Four uprights join the lower and upper end rails of a fighting robot's welded steel frame.

- The rails' facing sides are 130 mm apart and parallel. Both rails are 20 mm wide and made of mild steel.
- The post stands square to both and may not stand out beyond their sides.
- If the robot is tipped over, its weight can push one post with 1 kN at the top, in any direction.
- Indoor use, painted with the frame.
- Keep it light: the whole frame has a tight mass budget.
- Four are needed a year.

The hard case is the sideways push. Taken as a plain cantilever, 1 kN at 130 mm is 130 N m.

Square tube of 20 x 20 x 2 mm in S235 has a section modulus of about 756 mm³, so it sees 172 MPa, or 229 MPa if pushed along its diagonal, against a yield of 235 MPa. The weld at the top lowers that further. Solid bar would be stronger but would weigh 0.41 kg a post instead of 0.14 kg.

The tube is as wide as the rails, so its sides lie flush with theirs and all four edges can be welded. Both ends are sawn square at 130 mm. Nothing is fixed to the post, so it has no holes.

CAD program (CadQuery, mm):

```python
"""Post."""

import cadquery as cq

TUBE, TUBE_R = 20, 2
TUBE_WALL = 2
FRAME_H = 170
POST_L = FRAME_H - 2 * TUBE


def sawn_tube(length):
    """Square tube along x from 0 to length on its centre line."""
    bore = TUBE - 2 * TUBE_WALL
    return (
        cq.Workplane("YZ")
        .rect(TUBE, TUBE)
        .extrude(length)
        .edges("|X")
        .fillet(TUBE_R)
        .cut(cq.Workplane("YZ").rect(bore, bore).extrude(length))
    )


result = sawn_tube(POST_L)
```
